- Connects the rubber diaphragm of a vacuum pump rigidly to its connecting rod.
- Datum: the upper face of a shim ring on the rod's top, 8 mm bore and 14 mm outside. The shim is nominally 1 mm thick and sets the diaphragm's height.
- Rod: aluminium, with an M8 thread 15 mm deep on the axis.
- Diaphragm: rubber moulded round this part. Its rigid crown is 52 mm across, and its upper face lies 13 mm above the datum. The rubber needs 3 mm of thickness above the carrier and at least 2 mm round its rim.
- Load: 400 N pulling the diaphragm away from the rod, once a turn at 1,400 rpm. The rod rocks 2.7° each way.
- A technician unscrews diaphragm and carrier together by hand.
- It meets warm air only, no process gas.
- Quantity: 4,000 a year, for two heads per pump.

All of this part is round about one axis, so it is turned in one piece from 11SMnPb30 bar. It is phosphated, which gives the rubber's bonding agent a hold.

- **Disc, 44 × 3 mm:** it stiffens the 52 mm crown and leaves 4 mm for rubber round the rim. Its top lies 10 mm above the shim, 3 mm below the rubber's upper face.
- **Cone under the disc:** it widens the 14 mm neck to 22 mm, so the disc overhangs by 11 mm. With all 400 N at the rim, 400 × 11/(2π × 11) = 64 N·mm per mm, over 3²/6 = 1.5 mm², gives 42 MPa. Straight from the neck it would be 91 MPa.
- **Neck, 14 mm:** it covers the shim fully.
- **Stud, M8 × 13 mm:** with the 1 mm shim it enters the rod by 12 mm and doesn't reach the bottom.
- **Relief, 6.2 mm across and 2.65 mm long:** the thread runs out there, so the shoulder seats flat. At this weakest section 400/30.2 = 13 MPa.

CAD program (build123d, mm):

```python
"""Diaphragm carrier."""

from build123d import *

CARRIER_D = 44
CARRIER_T = 3
CARRIER_H = 10
NECK_D = 14
STUD_D = 8
STUD_L = 13
RELIEF_D = 6.2
RELIEF_W = 2.65


def turned(*profile):
    """A solid of revolution about z, from its (radius, z) corners."""
    with BuildPart() as body:
        with BuildSketch(Plane.XZ):
            Polygon(*profile, align=None)
        revolve(axis=Axis.Z)
    return body.part


def ring(bore, outside, height):
    return turned((bore / 2, 0), (outside / 2, 0), (outside / 2, height), (bore / 2, height))


def carrier_profile():
    stud, neck, under = STUD_D / 2, NECK_D / 2, CARRIER_H - CARRIER_T
    return (stud - 1, -STUD_L), (stud, 1 - STUD_L), (stud, 0), (neck, 0), (neck, under - 4), (neck + 4, under), (CARRIER_D / 2, under)


with BuildPart() as carrier:
    add(turned((0, -STUD_L), *carrier_profile(), (CARRIER_D / 2, CARRIER_H), (0, CARRIER_H)))
    with Locations((0, 0, -RELIEF_W)):
        add(ring(RELIEF_D, NECK_D, RELIEF_W), mode=Mode.SUBTRACT)

result = carrier.part
```
